Over the upper half of a gas-heated drum, 256 mm in diameter and 300 long, goes a hood that keeps hot gas in and leads it to a chimney collar. Taking the drum's axis and mouth as datum, it closes onto a fixed ring of 264 outside diameter from 30 to 60 behind the mouth, and onto a back plate at 355. It rests on flat side walls at axis height, x 132 to 151 either side, with M4 threads at x ±143, 48 and 330 behind. Gas at about 400 °C comes up through the 35 mm of room between the drum's base and a heat shield, whose face is at 335. The collar, 96 long inside, is welded on centred 290 behind the mouth, its feet 38° either side of the top; its outlet is 88 cm². The hood must come off without tools for cleaning. 600 a year are needed.

A half cylinder follows the drum closely and needs only one sheet. I use 1 mm 304: laser-cut, rolled, then its two side flanges folded, since they would not pass the rolls, and brushed.

The inside radius is 132.5 mm. That slips over the ring with 0.5 mm of play and laps it by its full 30 mm, so little gas escapes at the joint and the hood still lifts straight off. It ends 0.5 mm short of the back plate. The flanges lie on the side walls out to x 151, and four 4.8 mm holes take thumb screws.

The gas leaves by a window 90 mm long and 70° wide, which is 163 mm along the arc. It reaches from 245 to 335 mm behind the mouth, and so lies over the whole room behind the drum's base. With 147 cm² it is larger than the collar's outlet, so it is not the narrowest point. A land of 3 mm at each end and 3° at each side is left for the collar's weld.

CAD program (build123d, mm):

```python
"""Shroud."""

from math import cos, radians, sin, tan
from build123d import *

PANEL_T = 1
EDGE_BREAK = 0.2  # brushed onto the cut edges that a hand meets
DRUM_L = 300
CHEEK_X = 151
LINER_X = 132
FRONT_S = -30
BACK_S = -DRUM_L - 55
MOUTH_PLAY = 0.5
SHROUD_R, SHROUD_SCREW_X, SHROUD_SCREW_S = LINER_X + MOUTH_PLAY + PANEL_T, 143, (-48, BACK_S + 25)
FLUE_S, FLUE_L, FLUE_ANGLE = BACK_S + 65, 90, 70  # the shroud's window, over the room behind the drum's base


def rounded_line(corners, radii):
    """The straights and arcs through corners; each inner corner has its radius."""
    edges, here = [], corners[0]
    for before, corner, after, radius in zip(corners, corners[1:], corners[2:], radii):
        come, go = (corner - before).normalized(), (after - corner).normalized()
        back = radius * tan(radians(come.get_angle(go)) / 2)
        edges.append(Edge.make_line(here, corner - come * back))
        here = corner + go * back
        if radius:
            edges.append(Edge.make_tangent_arc(corner - come * back, come, here))
    return edges + [Edge.make_line(here, corners[-1])]


def folded(corners, t, plane):
    """The section of a folded sheet. One face runs through corners (u, v) or (u, v, inside radius), and the metal lies to its left."""
    points = [Vector(*c[:2]) for c in corners]
    left = [Vector(a.Y - b.Y, b.X - a.X).normalized() for a, b in zip(points, points[1:])]
    inside = [c[2] if len(c) > 2 else t for c in corners[1:-1]]
    turns_left = [a.cross(b).Z > 0 for a, b in zip(left, left[1:])]
    mitres = [left[0], *((a + b) / (1 + a.dot(b)) for a, b in zip(left, left[1:])), left[-1]]
    others = [p + m * t for p, m in zip(points, mitres)]
    near = rounded_line(points, [r + t * turn for r, turn in zip(inside, turns_left)])
    far = rounded_line(others, [r + t * (not turn) for r, turn in zip(inside, turns_left)])
    return plane * Face(Wire([*near, Edge.make_line(points[-1], others[-1]), *far[::-1], Edge.make_line(others[0], points[0])]))


def break_edges(sheet, t, size):
    """Breaks the outline and the openings of the sheet being built on both its faces; round holes stay. A size of 0 leaves it as cut."""
    through = {edge for edge in sheet.edges().filter_by(GeomType.LINE) if abs(edge.length - t) < 0.01}
    cut_faces = [face for face in sheet.faces() if through & set(face.edges())]
    if size:
        chamfer([edge for face in cut_faces for edge in face.edges() if edge not in through and not edge.is_closed], size)


SHROUD_SCREWS = [(x * SHROUD_SCREW_X, s) for x in (-1, 1) for s in SHROUD_SCREW_S]
edge_break = EDGE_BREAK

lean = 3  # of its two short straights
foot, apex = (SHROUD_R - PANEL_T * sin(radians(lean))) / cos(radians(lean)), SHROUD_R / sin(radians(lean))
section = [(CHEEK_X, PANEL_T), (foot, PANEL_T), (0, apex, SHROUD_R - PANEL_T), (-foot, PANEL_T), (-CHEEK_X, PANEL_T)]
with BuildPart() as shroud:
    extrude(folded(section, PANEL_T, Plane.XY.offset(FRONT_S)), FRONT_S - BACK_S - 0.5, dir=(0, 0, -1))
    with Locations(*[Location((x, 0, s), (90, 0, 0)) for x, s in SHROUD_SCREWS]):
        Hole(2.4, 2 * PANEL_T)
    with Locations(Location((0, 0, FLUE_S), (0, 0, 90 - FLUE_ANGLE / 2))):
        Cylinder(SHROUD_R + PANEL_T, FLUE_L, FLUE_ANGLE, align=(Align.MIN, Align.MIN, Align.CENTER), mode=Mode.SUBTRACT)
    break_edges(shroud, PANEL_T, edge_break)

result = shroud.part
```
